- Lower half of a blower's scroll. 50,000 a year.
- Datum: wheel axis at mid-width; x away from the outlet, y along the axis, z up.
- Wheel: radius 75.2 mm, 144 mm long; its underside moves toward +x.
- Upper half ends at z 45 before x -97.5, z 19 from x -88 to 92, and z 4 beyond x 97.5, with a recess inside, 1.25 mm wide and 2.8 mm deep.
- Outlet: 150 mm duct, centre z 45, mouth x -140. Host panel at x -110; M4 clip nuts for 4 mm sheet at y ±55, z -24.
- Inlet rings: rims at y ±83.4, 3.8 mm thick at z 19, thinning evenly to 1.6 mm at z -85.8; flats from x ±75.1 at z 19 to x ±73.1 at z -19, then an arc down to z -78.3; keys down to z -85.8, 14.3 mm wide at -y, 28.3 mm at +y. The +y ring carries the motor.
- Four clips over the seam at x ±82.5, y ±93.
- Panel load 23 N, 2.5 Nm; air at -25 to 50 °C, 500 Pa.

The shell must guide air, hold two inlet rings and help to carry 2.5 Nm at the panel. Glass-filled PP, injection moulded with 2.5 mm walls, does all three in one piece.

The front wall closes to 6.5 mm from the wheel's rings. The passage then opens to 19 mm below and 31 mm behind. The tongue's 4.5 mm nose leads into a 30° ramp to the outlet.

The seam lies 19 mm above the axis, so a fully round inlet would trap the core. Flats replace the arc there and lean 3° where steel shuts on steel. A slide forms the spigot and flange face.

A lip 1.1 mm thick and 2.5 mm high enters the upper half with 0.15 mm play. Grooves 3.9 mm wide at the seam and 1.7 mm at the foot take the inlet rims. Two arched webs, 2.2 mm thick at the seam and 1.4 mm at the foot, brace the flange against the front wall. Three catches hang between them.

CAD program (build123d, mm):

```python
"""Lower shell."""

from functools import cache
from math import copysign, radians, tan
from build123d import *

AXIS_Z, WALL, FAR = 97, 2.5, 200
DRAFT = 0.6
LEAN = tan(radians(DRAFT))
HALF = 82  # half the scroll's width at the seam
OUTLET_Z, SEAM_Z, REAR_Z = 45, 19, 4
SEAM = [(-FAR, OUTLET_Z), (-97.5, OUTLET_Z), (-88, SEAM_Z), (92, SEAM_Z), (97.5, REAR_Z), (FAR, REAR_Z)]
LAP = 2.5
LAP_WALL = 1.1
FRONT_R, KEEL_X, REAR_X, CORNER = 93, 8, 109, 10
FRONT_ARCS = [(FRONT_R, -73), (50, -16), (85, 23)]  # radius and turn, from the keel up to the tongue
RAMP_X, RAMP, NOSE_R = -105.5, 30, 2  # the outlet's floor rises from the flange to the tongue's round nose
SPIGOT_D, BORE_D, MOUTH_X = 148.8, 144.6, -140  # takes a 150 mm round duct, EN 1506
FLANGE_X, FLANGE_T, POCKET = -110, 5.7, 2.8
FLANGE_EDGE = [(47, -85), (48, -77), (62, -77), (62.5, -79), (84.3, -57), (85, 0), (84.3, 57), (62.5, 79), (62, 77), (48, 77)]
HOLE_Y, HOLE_Z = 55, 69
NUT_W = 12
NUT_SINK = 1
NUT_REACH = 8
SKIRT_Y, ARCH_AT, ARCH_R = 66.5, (-92.5, -25.5), 15.5
CATCH = [(-87.2, 3), (-86.7, -25), (-85.4, -25), (-84.8, -19), (-82, -19), (-82, 3)]
CATCH_W, CATCH_PITCH = 14, 41
INLET_R, INLET_FLAT, BOSS_Y, BOSS_W = 74, 70.8, 87.5, 6.5
SHUT_OFF = tan(radians(3))  # the lean of edges at which steel shuts on steel
KEY_Z, KEY_W = 81.5, 10
MOTOR_KEY_W = 24  # the far lower key is wider, so that the motor goes in one way only
RIM_Y = 83.4
RIM_T = 3.8
RIM_W = 4.3
RIM_PLAY = 0.2
CLIP_X = 82.5
CLIP_Y = 93
LUG = [(80, 4.33), (87, 4.33), (89.3, 4.72), (89.6, 4.72), (CLIP_Y - 0.3, 3.6)]  # neck, barb and 20 degree lead-in
UP = (Align.CENTER, Align.CENTER, Align.MIN)


def both_sides(half):
    return half + [(-u, v) for u, v in half[::-1]]


def turned(*points, rounds=()):
    """A body of revolution about z; rounds are (corner, radius)."""
    with BuildPart() as body:
        with BuildSketch(Plane.XZ) as section:
            Polygon(*points, align=None)
            for corner, radius in rounds:
                fillet(section.vertices().sort_by_distance(points[corner])[0], radius)
        revolve(axis=Axis.Z)
    return body.part


def prism(plane, points, half=FAR):
    with BuildPart() as body:
        with BuildSketch(plane):
            Polygon(*points, align=None)
        extrude(amount=half, both=True)
    return body.part


def wedge(plane, middle, thick, z, reach):
    """A plate that is thickest at height z and drafted up and down from there."""
    thin = thick / 2 - reach * LEAN
    return prism(plane, [(middle + w, h) for w, h in both_sides([(thin, z - reach), (thick / 2, z), (thin, z + reach)])])


def below_seam(lift=0):
    return prism(Plane.XZ, [(-FAR, -FAR), (FAR, -FAR)] + [(x + 0.7 * lift, z + lift) for x, z in SEAM[::-1]])


@cache
def trough(inset):
    """The lower scroll, whose front wall closes on the wheel, turns over the tongue and falls to the outlet."""
    right, keel = REAR_X - inset, (KEEL_X, inset - AXIS_Z)
    with BuildPart() as body:
        with BuildSketch(Plane.XZ):
            with BuildLine():
                rear, start = JernArc(keel, (1, 0), right - KEEL_X, 90), (keel, (-1, 0))
                for radius, turn in FRONT_ARCS:
                    front = JernArc(*start, radius + copysign(inset, turn), turn)
                    start = front @ 1, front % 1
                top = PolarLine(front @ 1, 40, direction=front % 1) @ 1
                Polyline(rear @ 1, (right, top.Y), top)
            make_face()
        extrude(amount=HALF + 1, both=True)
        add(prism(Plane.YZ, both_sides([(HALF - inset + LEAN * (z - SEAM_Z), z) for z in (-FAR, FAR)])), mode=Mode.INTERSECT)
        fillet([e for e in body.edges() if abs(e.center().Y) > 1 and e.center().Z < OUTLET_Z], CORNER - inset)
        with BuildSketch(Plane((RAMP_X, 0, OUTLET_Z), (0, 0, 1), (1, 0, 0))):
            Circle(BORE_D / 2 + WALL - inset)
        extrude(amount=40, dir=Vector(1, 0, 0).rotate(Axis.Y, -RAMP))
        split(bisect_by=Plane.XY.offset(OUTLET_Z + 1), keep=Keep.BOTTOM)
        floor = body.faces().filter_by(GeomType.EXTRUSION)
        fillet([e for e in floor.edges() if e.center().X > RAMP_X + 1 and e.center().Z < OUTLET_Z], NOSE_R + inset)
    return body.part


def duct(diameter, start, end):
    return Solid.make_cylinder(diameter / 2, end - start, Plane((start, 0, OUTLET_Z), (0, 1, 0), (1, 0, 0)))


def inlet_outline(grow):
    """Round, with two flats below the seam so that the lower shell draws."""
    x, top = INLET_FLAT + grow, INLET_R + grow
    low = x - 2 * SEAM_Z * SHUT_OFF
    with BuildSketch() as outline:
        with BuildLine():
            ThreePointArc((x, SEAM_Z), (0, top), (-x, SEAM_Z))
            Line((-x, SEAM_Z), (-low, -SEAM_Z))
            ThreePointArc((-low, -SEAM_Z), (0, -top), (low, -SEAM_Z))
            Line((low, -SEAM_Z), (x, SEAM_Z))
        make_face()
    return outline.sketch


def key_outline(grow, turn, width=KEY_W):
    tip, top = width / 2 + grow / 2, KEY_Z + grow
    with BuildSketch() as outline:
        Polygon((tip + 9, top - 12), (tip, top), (-tip, top), (-tip - 9, top - 12), align=None, rotation=turn)
        fillet(outline.vertices().sort_by_distance((0, 0))[-2:], 3)
    return outline.sketch


@cache
def rim(play, thick, lower_key):
    """An inlet ring's keyed rim, or with play its groove in the shells."""
    with BuildPart() as body:
        with BuildSketch(Plane.XY.offset(RIM_Y)):
            add([inlet_outline(RIM_W + play), key_outline(RIM_W + play, 0), key_outline(RIM_W + play, 180, lower_key)])
            with Locations((0, FAR / 2 - KEY_Z - RIM_W)):  # it stands on the tip of its lower key
                Rectangle(FAR, FAR, mode=Mode.INTERSECT)
        extrude(amount=RIM_T, both=True)
        add(wedge(Plane.ZY, RIM_Y, thick, SEAM_Z, 110), mode=Mode.INTERSECT)
    return body.part


@cache
def inlets():
    """Both openings with their grooves."""
    with BuildPart() as body:
        with BuildSketch(Plane.XZ):
            add(inlet_outline(0))
        extrude(amount=FAR, both=True)
        for turn, key in ((0, KEY_W), (180, MOTOR_KEY_W)):
            add(Rot(90, turn, 0) * rim(RIM_PLAY, RIM_T + RIM_PLAY / 2, key))
    return body.part


@cache
def inlet_boss(lower_key):
    """One side's boss with its key pockets, clip lugs and guard ribs."""
    with BuildPart() as body:
        for outline in (inlet_outline, lambda g: key_outline(g, 0), lambda g: key_outline(g, 180, lower_key)):
            for y, grow in ((77, BOSS_W + 4), (BOSS_Y + 0.5, BOSS_W)):
                with BuildSketch(Plane.XZ.offset(y)):
                    add(outline(grow))
            loft()
        add(wedge(Plane.YZ, 0, 2 * BOSS_Y, SEAM_Z, 120), mode=Mode.INTERSECT)
        fillet([e for e in body.edges() if e.center().Y < 2 - BOSS_Y and Vector(e.center().X, e.center().Z).length > INLET_FLAT], 1.5)
        guard = [(68, 3), (76, 11.3), (HALF - 1, 11), (CLIP_Y - 2.5, 9), (CLIP_Y - 0.5, 6.5), (CLIP_Y, 0)]
        for x in (-CLIP_X, CLIP_X):
            add(prism(Plane.YZ.offset(x), [(-y, SEAM_Z + z) for y, z in LUG] + [(-y, SEAM_Z - z) for y, z in LUG[::-1]], 5))
            for dx in (-5.5, 5.5):
                shape = prism(Plane.YZ, [(-y, SEAM_Z + z) for y, z in guard] + [(-y, SEAM_Z - z) for y, z in guard[-2::-1]])
                add(shape & wedge(Plane.XZ, x + dx, 2.4, SEAM_Z, 15))
    return body.part


def side_features():
    return inlet_boss(KEY_W) + inlet_boss(MOTOR_KEY_W).mirror(Plane.XZ)


@cache
def outlet():
    """Flange and spigot."""
    face = Plane((FLANGE_X, 0, OUTLET_Z), (0, 1, 0), (1, 0, 0))
    with BuildPart() as body:
        with BuildSketch(face) as plate:
            Polygon(*both_sides(FLANGE_EDGE), align=None)
        extrude(amount=FLANGE_T + 1)
        add(wedge(Plane.XZ, FLANGE_X, 2 * FLANGE_T, OUTLET_Z, 100), mode=Mode.INTERSECT)
        with BuildSketch(face):  # pockets between rim, collar and nut seats
            offset(plate.sketch_local, -2, kind=Kind.INTERSECTION)
            Circle(SPIGOT_D / 2 + 2, mode=Mode.SUBTRACT)
            with GridLocations(2 * HOLE_Y, 0, 2, 1):
                Rectangle(19, FAR, mode=Mode.SUBTRACT)
            with GridLocations(0, 40, 1, 3):
                Rectangle(FAR, 3, mode=Mode.SUBTRACT)
            Rectangle(36, FAR, mode=Mode.SUBTRACT)
        extrude(amount=POCKET, mode=Mode.SUBTRACT)
        with Locations(face), GridLocations(2 * HOLE_Y, 2 * HOLE_Z, 2, 2):
            Box(NUT_W + 1, 2 * NUT_REACH + 1, 2 * NUT_SINK, mode=Mode.SUBTRACT)
            Cylinder(2.5, 4 * FLANGE_T, mode=Mode.SUBTRACT)
        length = FLANGE_X - MOUTH_X
        with Locations(face.offset(-length)):
            Cone(SPIGOT_D / 2, SPIGOT_D / 2 + length * LEAN, length, align=UP)
        with Locations(face):  # the blend at the spigot's root
            root = SPIGOT_D / 2 + 0.2
            add(turned((0, -3), (root, -3), (root + 0.1, -0.1), (root + 1.7, 0.1), (0, 0.1), rounds=[(2, 1.5)]))
    return body.part


def seam_rib(low, high):
    """The bead along the step in the seam."""
    zone = Solid.make_box(30, 2 * HALF + 3, FAR, Plane((FLANGE_X + 4, -HALF - 1.5, 0)))
    return (below_seam(high) & zone) - below_seam(low)


def lap_zone(out, lift):
    """The scroll's inside up to the seam, grown into the wall and lifted; it stops short of the inlets."""
    with BuildPart() as body:
        with BuildSketch() as plan:
            x, y = REAR_X - WALL + out, HALF - WALL + out
            Polygon((FLANGE_X + 8 - out, -y), (x, -y), (x, y), (FLANGE_X + 8 - out, y), align=None)
            fillet(plan.vertices().group_by(Axis.X)[-1], CORNER - WALL + out)
            if out:
                Rectangle(2 * (INLET_FLAT + BOSS_W + 1 - out), FAR, mode=Mode.SUBTRACT)
        extrude(amount=OUTLET_Z + 10)
        add(below_seam(lift), mode=Mode.INTERSECT)
    return body.part


def skirts():
    """An arched web each side fills the hollow under the tongue; between them hangs a row of catches."""
    with BuildPart() as body:
        for y in (-SKIRT_Y, SKIRT_Y):
            add(wedge(Plane.YZ, y, 2.2, SEAM_Z, 40))
        with BuildSketch(Plane.XZ), Locations(ARCH_AT):
            Rectangle(27, 52, align=(Align.CENTER, Align.MIN))
            Circle(ARCH_R, mode=Mode.SUBTRACT)
        extrude(amount=HALF, both=True, mode=Mode.INTERSECT)
        with GridLocations(0, CATCH_PITCH, 1, 3):
            add(prism(Plane.XZ, CATCH) & wedge(Plane.YZ, 0, CATCH_W, SEAM_Z, 50))
    return body.part


@cache
def make_lower_shell():
    with BuildPart() as lip:
        add(lap_zone(LAP_WALL, LAP))
        add([below_seam(), lap_zone(0, 2 * LAP), Pos(-5, 0, 0) * lap_zone(0, 2 * LAP)], mode=Mode.SUBTRACT)
    with BuildPart() as shell:
        add([trough(0), side_features(), outlet(), seam_rib(-3, 1), skirts()])
        add(below_seam(), mode=Mode.INTERSECT)
        for hollow in (trough(WALL), duct(BORE_D, -FAR, RAMP_X), inlets()):
            add(hollow, mode=Mode.SUBTRACT)
        add(lip.part)
    return shell.part


result = make_lower_shell()
```
